- Carries three battery packs side by side in an unmanned aircraft and keeps them in place in a 10 g forward stop.
- Each pack is 80 mm along the flight line, 195 mm across and 130 mm high, and weighs 3.9 kg. They stand at 115 mm pitch on 2 mm foam pads.
- Two hook-and-loop straps, 25 × 1.5 mm, go over each pack from front to rear. Those of the middle pack also hold 5 kg of test gear on top of it. In the stop each strap pulls up with about 150 N, but on the middle pack with about 530 N: (383 N × 65 mm + 490 N × 130 mm − 87 N × 40 mm) / 80 mm, shared by two straps, with the gear's weight taken at the pack's top.
- Below lie two 25 mm square cross tubes, 57.5 mm ahead of and behind the middle pack's centre. They take M4 screws from above.
- The side rails leave 385 mm across.
- Packs are changed after each flight, so the straps are handled often.
- One a year.

The straps hold the packs along the flight line, so the tray must anchor the straps and hold the packs sideways. It is 2 mm 5052 sheet, laser cut and folded up along both sides.

The tray is 340 mm long. Its sides rise to 32 mm and stand 201 mm apart, which leaves 3 mm at each end of a pack. They also stiffen the floor where it overhangs the cross tubes.

Each strap passes through 4 mm slots directly at the pack's front and rear faces, so the pack can't slide before the strap holds it. The slots lie close to the folded sides, and most of them also to the four screws, so the pull has a short way through thin sheet. The middle pack's straps pull hardest, and all their slots lie beside screws. There 530 N acts 11 mm inboard of a screw and bends the floor by 5.8 N·m. The 59 mm between two openings bear that with about 150 MPa, but at the screw the slots on either side leave only 27 mm, which gives about 320 MPa; 5052-H32 yields at about 190 MPa. So 2 mm is too thin for the middle pack's straps: the tray must be made of 3 mm sheet, which brings the 320 MPa down to about 140 MPa and adds about 170 g.

Three openings of 150 × 56 mm under the packs save about 120 g. The slot edges are brushed round so that they don't chafe the straps.

CAD program (CadQuery, mm):

```python
"""Battery tray."""

import cadquery as cq

PACK = (80, 195, 130)
PACK_PITCH = 115
PACKS = 3
TRAY_L, TRAY_T, TRAY_SIDE, TRAY_PLAY, TRAY_SCREW_Y, TRAY_VENT = 340, 2, 28, 2, 89, (150, 56)
STRAP_W = 25
STRAP_Y = 78
STRAP_SLOT = 4
CLEAR = {3: 3.4, 4: 4.5, 5: 5.5, 6: 6.6, 8: 9}

width = PACK[1] + TRAY_PLAY
y = width / 2
bend = 2 * TRAY_T
top = bend + TRAY_SIDE

# folded sheet section, along the length of the tray
tray = (
    cq.Workplane("YZ")
    .moveTo(-y, 0)
    .lineTo(y, 0)
    .tangentArcPoint((bend, bend))
    .lineTo(y + bend, top)
    .lineTo(y + TRAY_T, top)
    .lineTo(y + TRAY_T, bend)
    .tangentArcPoint((-TRAY_T, -TRAY_T))
    .lineTo(-y, TRAY_T)
    .tangentArcPoint((-TRAY_T, TRAY_T))
    .lineTo(-y - TRAY_T, top)
    .lineTo(-y - bend, top)
    .lineTo(-y - bend, bend)
    .tangentArcPoint((bend, -bend))
    .close()
    .extrude(TRAY_L / 2, both=True)
)

# vents, strap slots and screw holes in the floor
strap_points = [
    ((i - (PACKS - 1) / 2) * PACK_PITCH + sx * (PACK[0] + STRAP_SLOT) / 2, sy * STRAP_Y)
    for i in range(PACKS)
    for sx in (-1, 1)
    for sy in (-1, 1)
]
tray = (
    tray.copyWorkplane(cq.Workplane("XY"))
    .rarray(PACK_PITCH, 1, PACKS, 1)
    .slot2D(*TRAY_VENT, angle=90)
    .cutBlind(TRAY_T)
    .copyWorkplane(cq.Workplane("XY"))
    .pushPoints(strap_points)
    .slot2D(STRAP_W + STRAP_SLOT, STRAP_SLOT, angle=90)
    .cutBlind(TRAY_T)
    .copyWorkplane(cq.Workplane("XY"))
    .rarray(PACK_PITCH, 2 * TRAY_SCREW_Y, 2, 2)
    .circle(CLEAR[4] / 2)
    .cutBlind(TRAY_T)
)

result = tray
```
